An energy meter on a DIN rail has a hinged cover over each of its two terminal rows, to hide the screws and be sealed.

Datum: pivot axis, mid-width.
- The case is 87.5 mm wide. Its flat shoulder lies 3.1 mm below the axis and ends 17.3 mm in front; the nose wall stands 3.2 mm behind.
- Two posts, 2.3 mm wide, stand at ±40.45 mm. Their 1.8 mm pins point outward to ±42.6 mm, ramped on top.
- The cover swings from upright to shut on the shoulder and stays at either end. Two pawls on the nose, 2.5 mm wide at ±35 mm, serve this: tips 2.6 mm from the axis, 60° from straight down.
- Shut, a lug (1.8 mm thick, 6 mm long) passes through, centred 9.9 mm in front. Its 1.8 mm cross hole, 0.6 mm above the axis, must take sealing wire.
- Shut height: up to 4.9 mm above the axis.
- Flame class V0; -25 to +55 °C; 100,000 a year.

The cover must click at both ends of its swing, using only the pins and pawls. I mould it in PC V0, which meets the flame class and can bow each time it passes a pawl.

It is a tray 87 mm wide and 17 mm long from the pivot, with a 1.2 mm skin. The 1.7 mm cheeks have 2 mm eyes. These go right through, so outside slides form them; blind eyes would need slides inside. One pin is hooked in and the cover sprung over the other.

The heel is rounded to 2.9 mm, which clears the shoulder by 0.2 mm. Grooves at 2.45 mm run free of the pawls. The crests at their ends stand at 2.9 mm, so the cover must bow 0.3 mm to pass.

The lug gets a 2.6 x 8 mm slot. A flat face there would lie about 0.8 mm above the axis and hide more than half the wire hole, so a dish 1.5 mm deep bares it.

The model, in FreeCAD:

```python
"""Terminal cover. A wedge-shaped tray about its pivot; it stands along Z and is open toward -Y."""

import FreeCAD as App
import Part
from FreeCAD import Vector
from math import cos, radians, sin, tan

SIDES = (-1, 1)
DRAFT = 0.6
PLAY = 0.2
LUG_T = 1.8
COVER_W, COVER_L, COVER_R, COVER_TIP, COVER_T, COVER_SIDE = 87, 17, 2.9, 2.3, 1.2, 1.7
PIVOT_D = 2
POST_W = 2.3
POST_X = COVER_W / 2 - COVER_SIDE - PLAY - POST_W / 2
DISH_R, DISH_DEPTH, DISH_AT, SLOT_AT, SLOT_L = 26, 1.5, 11.5, 9.7, 8
TIP_R, HEEL_ANGLE, HEEL_BACK, HEEL_TOP = 2, -35, 0.6, -1.2
HEEL_FRONT = COVER_R * sin(radians(HEEL_ANGLE))
PAWL_X = 35
PAWL_W = 2.5
GROOVE = [(COVER_R, HEEL_ANGLE), (2.45, -10), (2.45, 30), (COVER_R, 50), (2.45, 65), (COVER_R, 90)]  # radius, and angle from below toward the nose


def prism(x0, x1, *corners):
    """Extrudes a polygon of (y, z) corners from x0 to x1."""
    points = [Vector(x0, y, z) for y, z in corners]
    return Part.Face(Part.makePolygon(points + points[:1])).extrude(Vector(x1 - x0, 0, 0))


def polar(r, angle):
    """(y, z) from a cover's pivot."""
    return r * sin(radians(angle)), -r * cos(radians(angle))


inside, half, lip = COVER_R - COVER_T, COVER_W / 2 - COVER_SIDE, COVER_L - 1.4
heel = POST_X - POST_W / 2 - PLAY
dish_centre = Vector(0, COVER_R - DISH_DEPTH + DISH_R, DISH_AT)

# The hollow narrows from the open side to the floor
inset = (COVER_R + inside) * tan(radians(DRAFT))
hollow = Part.makeWedge(
    -half, -COVER_R, -COVER_R, -COVER_R + inset, -half + inset,
    half, inside, lip, lip - inset, half - inset,
)
tip_edges = [e for e in hollow.Edges if abs(e.CenterOfMass.y - inside) < 1e-4 and e.CenterOfMass.z > lip - 1]
hollow = hollow.makeFillet(TIP_R - COVER_T, tip_edges)
hollow = hollow.cut(Part.makeSphere(DISH_R + COVER_T, dish_centre))
# The heel runs from post to post as a flat ledge with a straight edge
hollow = hollow.cut(prism(-heel, heel, (HEEL_FRONT, -COVER_R - 1), (HEEL_FRONT, HEEL_TOP), (HEEL_BACK, HEEL_TOP), (inside, inside), (inside, -COVER_R - 1)))

dish = Part.makeSphere(DISH_R, dish_centre)
dish = dish.cut(Part.makeBox(4 * DISH_R, 4 * DISH_R, 2 * DISH_R, Vector(-2 * DISH_R, -DISH_R, lip)))

# Side profile: the sloping back meets the round a little above the pivot
x = -COVER_W / 2
slope = 2 * COVER_R - COVER_TIP
t = 2 * COVER_R * slope / (slope**2 + COVER_L**2)
back = Vector(x, -COVER_R + t * slope, t * COVER_L)
tip = Vector(x, COVER_R - COVER_TIP, COVER_L)
round_start = Vector(x, COVER_R - TIP_R, COVER_L)
round_mid = Vector(x, COVER_R - TIP_R + TIP_R * sin(radians(45)), COVER_L - TIP_R + TIP_R * cos(radians(45)))
round_end = Vector(x, COVER_R, COVER_L - TIP_R)
nose = Vector(x, COVER_R, 0)
side = Part.Wire([
    Part.Arc(nose, Vector(x, 0, -COVER_R), back).toShape(),  # round about the pivot underneath
    Part.LineSegment(back, tip).toShape(),
    Part.LineSegment(tip, round_start).toShape(),
    Part.Arc(round_start, round_mid, round_end).toShape(),
    Part.LineSegment(round_end, nose).toShape(),
])
cover = Part.Face(side).extrude(Vector(COVER_W, 0, 0))
cover = cover.cut(hollow).cut(dish)

post_gap = POST_W + 2 * PLAY
for s in SIDES:
    cover = cover.cut(Part.makeBox(post_gap, 2 * COVER_R + 1, COVER_R + 1, Vector(s * POST_X - post_gap / 2, -COVER_R - 0.5, -COVER_R - 1)))
for s in SIDES:
    # the eyes go through the cheeks
    cover = cover.cut(Part.makeCylinder(PIVOT_D / 2, COVER_W / 2 - POST_X, Vector(s * POST_X, 0, 0), Vector(s, 0, 0)))
    cover = cover.cut(prism(s * PAWL_X - PAWL_W / 2 - 2 * PLAY, s * PAWL_X + PAWL_W / 2 + 2 * PLAY, *[polar(*p) for p in GROOVE], (COVER_R, -COVER_R - 1), (HEEL_FRONT, -COVER_R - 1)))

slot_w = LUG_T + 0.8
cover = cover.cut(Part.makeBox(slot_w, 2 * COVER_R, SLOT_L, Vector(-slot_w / 2, -COVER_R, SLOT_AT - SLOT_L / 2)))

# ejector pads
for s in SIDES:
    for x in (11.5, 35.5):
        cover = cover.cut(Part.makeCylinder(4.8 / 2, 0.1, Vector(s * x, inside, 10.5), Vector(0, 1, 0)))

result = cover.removeSplitter()
Part.show(result)
```
